- A sheet-steel panel, 2.66 mm thick, carries a transformer on a hinged flap. This part stands the panel's lower edge on the concrete pad. One per cabinet, 200 a year.
- Datum: pad z = 0, panel's rear face y = 0, rearward positive, x = 0 midway between the flap's hinges.
- The panel's lower edge is at z = 6. A window in it starts at z = 80, so only a 74 mm strip lies below. It has M6 holes at x = −130, 0 and 130, z = 24.
- The hinges are on that strip's front at x = ±113, z = 50.
- Transformer and flap weigh about 25 kg, an estimate: 25 × 9.81 = 245 N. When the flap is tilted forward on its stay, the hinges also push the strip rearward.
- Room: a plastic shroud's flange comes down the same rear face to z = 48.
- Two earth wires end under these bolts.
- Damp outdoor air.

The strip under the window has to pass the transformer's weight to the pad and resist the hinges' rearward push. An angle of 2.66 mm mild steel, laser cut and bent once, does both.

It is 300 mm long, so it runs under both hinges at ±113 mm. The weight then goes straight down to the concrete, and doesn't hang from the bolts at the panel's sides.

The foot reaches 38 mm rearward. On edge to the hinges' push, that leg alone has 2.66 × 38³/12 = 12 000 mm⁴, against 74 × 2.66³/12 = 116 mm⁴ for the bare strip.

The upright leg is 44 mm high. It covers the bolts at 24 mm and stays 4 mm below the shroud's flange.

Three 6.6 mm holes take the M6 bolts. The angle is powder coated, but left bare at the joints, since earth wires end there. Bare mild steel rusts in damp air, and a rusted joint could cost the flap its earth. So the bare spots get electrical joint compound before they are bolted up, and the finished joints are painted over.

CAD program (CadQuery, mm):

```python
"""Foot angle."""

import cadquery as cq

T = 2.66  # 12 gauge sheet, and its inside bend radius
CLEAR = {3: 3.4, 4: 4.5, 6: 6.6, 8: 9, 10: 11, 12: 13.5}  # clearance holes
FOOT_BOLT_Z, FOOT_BOLTS = 24, 130


def make_foot_angle():
    angle = (
        cq.Workplane("YZ")
        .moveTo(0, 44)
        .lineTo(0, 2 * T)
        .tangentArcPoint((2 * T, 0), relative=False)
        .lineTo(38, 0)
        .lineTo(38, T)
        .lineTo(2 * T, T)
        .tangentArcPoint((T, 2 * T), relative=False)
        .lineTo(T, 44)
        .close()
        .extrude(FOOT_BOLTS + 20, both=True)
    )
    holes = (
        cq.Workplane("XZ")
        .pushPoints([(k * FOOT_BOLTS, FOOT_BOLT_Z) for k in (-1, 0, 1)])
        .circle(CLEAR[6] / 2)
        .extrude(2 * T, both=True)
    )
    return angle.cut(holes)


result = make_foot_angle()
```
